This foot carries a robot arm on a table and lets its supply cable in. Heights are from the table, angles from the cable entry.

- Table: M8 bolts on a 132 mm circle at 45°, 135°, 225° and 315°, tightened from above; 8 mm pins at 90° and 270°. Any three bolts must hold 150 Nm of tilt.
- Arm: its first drive seats at 79 mm, with a 94.9 mm spigot 2.5 mm long. Twelve M4 screws on a 102 mm circle, every 30° from 0°, enter 7 mm. A 3 mm dowel sits on that circle at 15°. The turning housing above is 116 mm across. A mark on it meets one in the foot's top edge, at 90°, when this first joint stands at zero.
- Cable: panel socket with M20 x 1.5 thread and 24 mm hexagon, reaching 11 mm inward; an M4 earth screw inside.
- Below: a 1.5 mm cover, 119.6 mm across, with four M3 button screws on a 112 mm circle. Neither cover nor screws may touch the table.
- Indoors, IP54; drive and cover are fitted with flange sealant. 2,000 a year.

The part is a hollow cone with machined faces at both ends. I sand cast it in A356 round a core, then turn, mill, drill and paint it.

The foot is 149 mm across, which leaves 4 mm outside the bolt holes. The bolts clamp 20 mm of metal. Their pockets have a round back of 7.5 mm radius and flare outward, with their backs at radius 58.5, just outside the housing above, so a key comes straight down. With three bolts, the worst tilting edge lies 102, 47 and 15 mm from them, and the farthest takes 150 × 0.102 / (0.102² + 0.047² + 0.015²) = 1.2 kN.

The room is 104 mm wide, which leaves a 6 mm wall at the neck. The top ring is 12 mm thick, so the M4 threads stay blind. At the cable entry a 36 mm spot face gives the socket a flat seat and room for its spanner, over 10 mm of thread. The cover lies in a recess 3.5 mm deep, which also hides its screw heads. The earth screw sits at radius 52, in a boss on the room's wall, so its pocket ends at radius 56.5 and leaves the cover a 3.3 mm seat for the sealant. With the screw wholly in the wall, at radius 55.4, the pocket would run 0.1 mm past the cover's edge and leave no seat there. The boss is 8.6 mm across and runs up to the top ring, so the core still draws downward out of its box.

CAD program (CadQuery, mm):

```python
"""Base."""

from math import cos, radians, sin
import cadquery as cq

SHOULDER_HEIGHT = 152
LEAD = 0.5
PITCH = {3: 0.5, 4: 0.7}
CLEAR = {8: 9}
DOWEL_L = 6
DOWEL_SEAT = 2.97
RADIUS = 58
PORT_Z = 73
# output flange
SPIGOT_R = 47.5
BOLT = 4
BOLTS = 12
BOLT_CIRCLE = 51
BOLT_START = 15
BOLT_GRIP = 7
CLOCK_ANGLE = 0
MARK_D, MARK_L, MARK_OUT = 1.5, 2.5, 0.4  # ticks beside the seams; each pair is lined up to set its joint's encoder
FOOT_R, FOOT_H, CONE_H = 74.5, 17, 64
BASE_H = SHOULDER_HEIGHT - PORT_Z
FOOT_CIRCLE, POCKET_Z, POCKET_R, POCKET_FLARE = 66, 20, 7.5, 56
BASE_ROOM, BASE_DECK, BASE_CLOCK = 52, 67, 15
COVER_R = 59.8
COVER_DEPTH = 3.5
COVER_CIRCLE = 56
INLET_Z, INLET_FACE, INLET_SPOT, EARTH_Z, EARTH_SPOT = 33, 62, 36, 12, 9  # the spot face takes a 24 mm socket spanner
EARTH_R, EARTH_ANGLE, EARTH_BOSS = 52, 75, 8.6  # the pocket leaves the cover a seat, and the boss stays clear of the spigot's bore


def around(r, start, count, z, d, height):
    """Cylinders on a bolt circle, rising from z, or hanging from it if height is negative."""
    return (
        cq.Workplane("XY", origin=(0, 0, z))
        .polarArray(r, start, 360, count)
        .circle(d / 2)
        .extrude(height)
    )


def tapped(r, start, count, z, d, depth, down=False):
    """Threads on a bolt circle, with the holes that their tap needs."""
    side = -1 if down else 1
    thread = around(r, start, count, z, d, side * depth)
    return thread.union(around(r, start, count, z, d - PITCH[d], side * (depth + 1.6 * PITCH[d])))


def reamed(r, start, count, z, d, depth, down=False):
    """Dowel holes on a bolt circle, with the holes that their reamer needs."""
    side = -1 if down else 1
    seat = around(r, start, count, z, d, side * depth)
    return seat.union(around(r, start, count, z, round(d - 0.2, 1), side * (depth + 0.6)))


def base_profile():
    outside = [(FOOT_R - LEAD, 0), (FOOT_R, LEAD), (FOOT_R, FOOT_H), (RADIUS, CONE_H), (RADIUS, BASE_H - 0.3), (RADIUS - 0.3, BASE_H)]
    inside = [(COVER_R + 0.2, 0), (COVER_R + 0.2, COVER_DEPTH), (BASE_ROOM, COVER_DEPTH), (BASE_ROOM, BASE_DECK), (SPIGOT_R, BASE_DECK), (SPIGOT_R, BASE_H - LEAD), (SPIGOT_R + LEAD, BASE_H)]
    return outside + inside[::-1]


def pocket_corners():
    """A bolt pocket along +x: mouth, flank's foot, back, flank's foot, mouth."""
    r, a = POCKET_R, radians(POCKET_FLARE)
    x, y = FOOT_CIRCLE - r * sin(a), r * cos(a)
    return [(x + 27 * cos(a), y + 27 * sin(a)), (x, y), (FOOT_CIRCLE - r, 0), (x, -y), (x + 27 * cos(a), -y - 27 * sin(a))]


base = cq.Workplane("XZ").polyline(base_profile()).close().revolve(360, (0, 0, 0), (0, 1, 0))

# boss for the earth screw, up to the top ring
base = base.union(around(EARTH_R, EARTH_ANGLE, 1, EARTH_Z, EARTH_BOSS, BASE_DECK - EARTH_Z))

# bolt pockets
corners = pocket_corners()
pocket = (
    cq.Workplane("XY", origin=(0, 0, POCKET_Z))
    .moveTo(*corners[1])
    .threePointArc(corners[2], corners[3])
    .lineTo(*corners[4])
    .lineTo(*corners[0])
    .close()
    .extrude(BASE_H)
)
for angle in (45, 135, 225, 315):
    base = base.cut(pocket.rotate((0, 0, 0), (0, 0, 1), angle))

# pocket for the earth lug
lug_pocket = (
    cq.Workplane("XY")
    .center(EARTH_R - 5, 0)
    .slot2D(10 + EARTH_SPOT, EARTH_SPOT)
    .extrude(EARTH_Z)
    .rotate((0, 0, 0), (0, 0, 1), EARTH_ANGLE)
)
base = base.cut(lug_pocket)

# foot bolts, locating pins, cover threads and earth thread
base = (
    base.cut(around(FOOT_CIRCLE, 45, 4, 0, CLEAR[8], POCKET_Z))
    .cut(reamed(FOOT_CIRCLE, 90, 2, 0, 8, 8))
    .cut(tapped(COVER_CIRCLE, 22.5, 4, COVER_DEPTH, 3, 7.5))
    .cut(tapped(EARTH_R, EARTH_ANGLE, 1, EARTH_Z, 4, 8.5))
)

# inlet face and inlet thread
inlet = cq.Workplane("YZ", origin=(INLET_FACE, 0, INLET_Z))
base = base.cut(inlet.circle(INLET_SPOT / 2).extrude(13)).cut(inlet.circle(20 / 2).extrude(-12))

# mastering tick, output threads and dowel hole
base = (
    base.cut(around(RADIUS + MARK_OUT, 90, 1, BASE_H, MARK_D, -MARK_L))
    .cut(tapped(BOLT_CIRCLE, BASE_CLOCK + BOLT_START, BOLTS, BASE_H, BOLT, BOLT_GRIP + 1.5 * PITCH[BOLT], down=True))
    .cut(reamed(BOLT_CIRCLE, BASE_CLOCK + CLOCK_ANGLE, 1, BASE_H, DOWEL_SEAT, DOWEL_L / 2, down=True))
)

result = base
```
